- Passes the force of two disc springs to the stem packing of a ball valve.
- Datum: floor of the packing box.
- Box: 23 mm bore up to a ledge at 10.3 mm, where it widens to 25.4 mm.
- Stem: 17.9 mm, turning a quarter turn each way.
- Packing: its top lies at 7.5 mm when new and carries a 90° ridge, 2 mm wide and 1 mm high, on a 20.5 mm circle.
- Disc springs: 25 mm outside, 18.2 mm inside, 2.6 mm high as a pair. The lower one rests on its inner edge. A yoke holds them down, its underside at 14.5 mm.
- As the packing wears, the yoke comes down by up to 1.5 mm. The springs must not touch the ledge before then.
- Load 1,600 N. Leaking water or steam at up to 150 °C may reach it, and it must not rust.
- 3,000 a year.

This bush has to load soft packing evenly and keep doing so as the packing wears. It is a plain ring turned from 304, which does not rust if the packing weeps.

- **Height, 4.4 mm.** It fills the space between new packing and springs. Its top stands 1.6 mm above the ledge, so the springs stay clear over the yoke's 1.5 mm of travel.
- **Outside, 22.9 mm.** The gap to the box is 0.05 mm a side, which leaves the packing little room to creep past.
- **Bore, 18.1 mm.** It clears the turning stem by 0.1 mm a side, yet is smaller than the springs' 18.2 mm hole, so the lower spring's inner edge is carried.
- **Groove.** A 90° groove, 1 mm deep on a 20.5 mm circle, fits over the packing's ridge and loads its flanks as well as its flat.

CAD program (OpenSCAD, mm):

```openscad
// Gland bush. z = 0 is its underside, 7.5 mm above the floor of the packing box.
// YOKE_Z and BOX_Z are heights above the centre of the valve's ball; BOX_Z is the box's floor.

$fn = 96;

PLAY = 0.1;  // comes off the outside and is added to the bore
YOKE_Z = 51;
STEM_D = 18;
BOX_D = 23;
BOX_Z = 36.5;
BASE_T = 1.5;
PACKING_T = 2;
PACKINGS = 3;  // chevrons, pressed by the gland with 10 MPa
VEE = 1;
VEE_R = (BOX_D + STEM_D) / 4;
DISC_H = 1.3;
GLAND_Z = BOX_Z + BASE_T + PACKINGS * PACKING_T;
GLAND_H = YOKE_Z - 2 * DISC_H - GLAND_Z;

module bush() {
    inside = (STEM_D + PLAY) / 2;
    outside = (BOX_D - PLAY) / 2;

    rotate_extrude()
        polygon([
            [inside, 0],
            [VEE_R - VEE, 0],
            [VEE_R, VEE],
            [VEE_R + VEE, 0],
            [outside, 0],
            [outside, GLAND_H],
            [inside, GLAND_H]
        ]);
}

bush();
```
